Under each rotor pod of a survey drone, the motor hangs out through a round mouth in thin sheet. This ring finishes and stiffens that mouth.

Datum: the motor's axis at the sheet's lower face.

- The mouth is 74 mm across, in 0.8 mm aluminium; the flat round it reaches 88 mm across, and beyond that the sheet curves upward.
- The motor, 58 mm across, turns in the mouth. It is fitted from below after the ring, and its cooling air leaves round it: keep at least 1,100 mm² free.
- The propeller turns beneath: stay within 12 mm of the sheet.
- The ring carries no thrust, but meets vibration, rain and knocks from hands.
- 240 are made each year.

Air decides the bore. At 71 mm, the gap round the 58 mm motor is 1,317 mm², and the motor passes through easily.

The ring is an angle in section: a 1 mm flange lies against the sheet, and a skirt 1.5 mm thick turns down at its edge, 92 mm across and 6 mm deep. The skirt gives the thin mouth stiffness and, with its edges broken, a safe edge to hold, and uses half of the room above the propeller.

A low collar, 73.7 mm across, rises 1.5 mm into the mouth. It centres the ring and leaves 0.15 mm all round for adhesive, so the sheet needs no screw holes. Chamfers of 0.4 mm on the collar's upper and the skirt's lower outer edge ease fitting and handling. Left sharp, the ring's upper outer edge, from which the sheet curves away, the skirt's inner lower edge and both edges of the bore could cut a hand, so chamfers of 0.3 mm break these too.

Everything is round about one axis, so the ring is turned from a slice of 6061-T6 tube. This saves the core that a solid bar would lose to so large a bore, though about three quarters of the slice still becomes chips.

The model, in CadQuery:

```python
"""Pod ring."""

import cadquery as cq

GLUE_GAP = 0.15
POD_MOUTH = 74
RING_R, RING_H, RING_BORE, RING_PILOT_H, RING_RIM, RING_WEB = 46, 6, 71, 1.5, 1.5, 1
RING_PILOT_R = POD_MOUTH / 2 - GLUE_GAP
LEAD_IN = 0.4
EDGE_BREAK = 0.3  # on the other edges that a hand can reach

# A profile of (radius, height) revolved about Z.
ring = (
    cq.Workplane("XZ")
    .polyline([
        (RING_BORE / 2 + EDGE_BREAK, -RING_WEB),
        (RING_R - RING_RIM, -RING_WEB),
        (RING_R - RING_RIM, EDGE_BREAK - RING_H),
        (RING_R - RING_RIM + EDGE_BREAK, -RING_H),
        (RING_R - LEAD_IN, -RING_H),
        (RING_R, LEAD_IN - RING_H),
        (RING_R, -EDGE_BREAK),
        (RING_R - EDGE_BREAK, 0),
        (RING_PILOT_R, 0),
        (RING_PILOT_R, RING_PILOT_H - LEAD_IN),
        (RING_PILOT_R - LEAD_IN, RING_PILOT_H),
        (RING_BORE / 2 + EDGE_BREAK, RING_PILOT_H),
        (RING_BORE / 2, RING_PILOT_H - EDGE_BREAK),
        (RING_BORE / 2, EDGE_BREAK - RING_WEB),
    ])
    .close()
    .revolve(360, (0, 0, 0), (0, 1, 0))
)

result = ring
```
